The drone's 20-litre spray tank drains at the bottom and needs an outlet that a screw cap can close. The tank is moulded HDPE with a 3 mm wall and a 54 mm hole there. Measure down from its outer face.

The cap has a 60 × 3 mm internal thread and a skirt that reaches 14.4 mm back up from the outlet's end. It presses a flat rubber ring of 48 mm bore against that end, which must lie 22 mm down. The cap also carries a strainer and a float that enter the tank with it and reach 22 mm from the centre.

The liquid's head is taken as 0.05 bar. The joint to the tank must never leak, through years of chemicals and a cap opened daily by hand. We build 200 tanks a year.

A permanent, leak-free joint to an HDPE tank is best made by welding, so the neck is HDPE too, and it is spun into place. A 54 mm pilot, 3 mm long, fills the hole and the wall. A flange 66 mm across and 2.5 mm thick gives the weld its ring of contact outside.

The strainer and float need 22 mm of radius, so the bore is 48 mm, which leaves 2 mm round them and matches the rubber ring. That makes the wall 6 mm out to the crests of the 60 mm thread, with a flat end face for the ring to seal on.

The thread covers the last 15 mm, slightly more than the skirt reaches. Behind it the neck drops to 56 mm, so that the threading tool can run out, and the skirt ends 5 mm short of the flange.

At 200 a year it is turned from thick-walled tube, with no mould.

The part in FreeCAD (millimetres):

```python
"""Sump neck, drawn upside down: z = 0 is the tank's outer face, and +z points down, out of the tank."""

import FreeCAD as App
import Part
from FreeCAD import Vector

TANK_WALL = 3
SUMP_Z = 165
SUMP_D = 60
SUMP_END = 143
NECK_THREAD = 15
NECK_FLANGE, NECK_WALL, NECK_STEP = 2.5, 6, 3  # the necks are spin-welded into the tank


def turned(profile):
    """Revolves (radius, place along the axis) corners."""
    points = [Vector(r, 0, a) for r, a in profile]
    section = Part.Face(Part.makePolygon(points + points[:1]))
    return section.revolve(Vector(0, 0, 0), Vector(0, 0, 1), 360)


SUMP_NECK = (SUMP_D, SUMP_Z - SUMP_END)


def neck_out(d, h):
    r = d / 2
    return [(r - 1, h), (r, h - 1), (r, h - NECK_THREAD), (r - 2, h - NECK_THREAD), (r - 2, NECK_FLANGE), (r + 3, NECK_FLANGE), (r + 3, 0), (r - NECK_STEP, 0), (r - NECK_STEP, -TANK_WALL)]


def neck(d, h):
    return turned([(d / 2 - NECK_WALL, h), *neck_out(d, h), (d / 2 - NECK_WALL, -TANK_WALL)])


def make_sump_neck():
    return neck(*SUMP_NECK)


result = make_sump_neck()
Part.show(result)
```
